Something has to squeeze a slit hub onto a motor shaft so that 32 N·m passes by friction, in both senses. That is this part's whole job.

The hub is Ø22 outside and Ø19 inside, with four slits 1.5 mm wide at 0°, 90°, 180° and 270°. Its mouth is the datum; it stays Ø22 for 13 mm, then widens. At 6.5 mm there is a Ø3.4 hole through the hub wall at 0°, there to stop the loosened part from dropping off.

It all turns at 3,500 rpm in a Ø56 bore. A fitter gets at it only through a Ø13 side hole that runs parallel to the 0° direction, 15 mm to the 90° side of the axis and 5.3 mm above the datum. He must be able to release it many times. We build 1,200 gearboxes a year, with one in each.

One screw must do the clamping, and it must face the side hole. An M6 lies across a single slit, 15.5 mm from the axis and 1.3 mm off the hole's centre line. At 16 N·m it pulls about 13.3 kN, which grips about π × 0.12 × 13.3 × 19 = 95 N·m, three times the need before the hub's own stiffness is taken off.

The collar is turned from tempered 42CrMo4, Ø46 × 13, then drilled, tapped and slit. The steel stands repeated tightening on 7 mm of thread. The screw hole passes 1.2 mm from the bore. The head sits in an open slot and its corner reaches a radius of about 25 mm, inside the 28 mm available.

A 3 mm spring pin in a cross hole reaches into the hub's hole and keeps slit over slit. Two Ø7 holes opposite the screw take out weight there to balance the slit and the head slot at 3,500 rpm.

The part in CadQuery (millimetres):

```python
"""Clamp collar."""

from math import cos, radians, sin
import cadquery as cq

EDGE = 0.5
G6 = 0.01
SPRING_PIN = (1.8, 3, 12)
M6_CLEAR = 6.6
M6_HEAD = 11
MOTOR_D = 19 + G6
HUB_D, COLLAR_D, COLLAR_H, SLIT_W, CLAMP_Y, CLAMP_SEAT = 22, 46, 13, 1.5, 15.5, 8
BALANCE_D, BALANCE_R, BALANCE_ANGLES = 7, 17, (235, 275)


def polar(r, angle):
    return r * cos(angle), r * sin(angle)


BALANCE_HOLES = [polar(BALANCE_R, radians(angle)) for angle in BALANCE_ANGLES]

CLAMP_SCREW = cq.Workplane("YZ", origin=(CLAMP_SEAT, CLAMP_Y, COLLAR_H / 2))
COLLAR_PIN = cq.Workplane("YZ", origin=(MOTOR_D / 2 + EDGE, 0, COLLAR_H / 2))  # keeps the loosened collar on, slit over slit

collar = (
    cq.Workplane("XY")
    .circle(COLLAR_D / 2)
    .circle(HUB_D / 2)
    .extrude(COLLAR_H)
    .faces("|Z")
    .edges()
    .chamfer(EDGE)
)

slit = cq.Workplane("XY", origin=(0, COLLAR_D / 2, 0)).box(
    SLIT_W, COLLAR_D, COLLAR_H, centered=(True, True, False)
)
screw_hole = CLAMP_SCREW.circle(3).extrude(-COLLAR_D)
screw_clearance = CLAMP_SCREW.circle(M6_CLEAR / 2).extrude(-CLAMP_SEAT)
head_slot = (
    cq.Workplane("YZ", origin=(CLAMP_SEAT, COLLAR_D / 2, COLLAR_H / 2))
    .slot2D(COLLAR_D - 2 * CLAMP_Y + M6_HEAD, M6_HEAD)
    .extrude(COLLAR_D)
)
balance_holes = cq.Workplane("XY").pushPoints(BALANCE_HOLES).circle(BALANCE_D / 2).extrude(COLLAR_H)
pin_hole = COLLAR_PIN.circle(SPRING_PIN[1] / 2).extrude(COLLAR_D)

result = (
    collar.cut(slit)
    .cut(screw_hole)
    .cut(screw_clearance)
    .cut(head_slot)
    .cut(balance_holes)
    .cut(pin_hole)
)
```
